- Rear end of a small coolant reservoir, a horizontal stainless tube of 76.1 mm outside and 72.1 mm inside diameter.
- Datum: the tube's axis.
- It also supports this end: a steel shelf lies 52.5 mm below the axis.
- Three G1/4 fittings with 19 mm hexagons and 9 mm threads screw in from behind: an air vent that sets the fill level 7 mm above the axis, a relief valve above that level, and a filling coupling below it.
- A rear panel, 3 mm behind this part, has a 28 mm opening round each fitting.
- Room: 40 mm above the axis, and 44 mm to each side.
- Up to 3 bar, 25% propylene glycol, up to 55 °C.
- 1,000 a year.

One flat plate can close the tube, hold the fittings and be the foot. It is laser-cut from 304 stainless, tapped, and welded to the tube's end. At 78 mm wide it stands nearly 1 mm past the tube on each side for the weld, and it reaches 52.5 mm down to the shelf.

The threads set the thickness. At 6 mm, G1/4 has about 4.5 turns; 3 bar alone bends the plate at only some 13 MPa.

The vent sits 7 mm above the axis and 24 mm to one side, so filling stops when coolant comes out of it. The relief valve is 21 mm above the axis, the filling port 23 mm below. The closest two are 35 mm apart, which leaves 7 mm of panel between their openings and room for a spanner.

The part in CadQuery (millimetres):

```python
"""Tank rear. The tube's axis runs along Y at x = -170, z = 134, and the tube ends at y = 809.5; +Y is to the rear, +Z up."""

import cadquery as cq

DEPTH = 820
T = 1.5
BACK = DEPTH - T
G14 = 13.157
TANK_AT = (-170, 134)
TANK_PLATE_T = 6
CRADLE_Z = 81.5
TANK_Y, FILL_LEVEL = (430, BACK - TANK_PLATE_T - 3), 141

TANK_PORTS = [(TANK_AT[0] + 24, FILL_LEVEL), (TANK_AT[0] - 8, 155), (TANK_AT[0], 111)]  # vent, relief, fill

plate = (
    cq.Workplane("XY", origin=(TANK_AT[0], TANK_Y[1], CRADLE_Z))
    .box(78, TANK_PLATE_T, TANK_AT[1] + 39 - CRADLE_Z, centered=(True, False, False))
    .edges("|Y")
    .fillet(3)
)

ports = (
    cq.Workplane("XZ", origin=(0, TANK_Y[1] + TANK_PLATE_T, 0))
    .pushPoints(TANK_PORTS)
    .circle(G14 / 2)
    .extrude(TANK_PLATE_T)
)

result = plate.cut(ports)
```
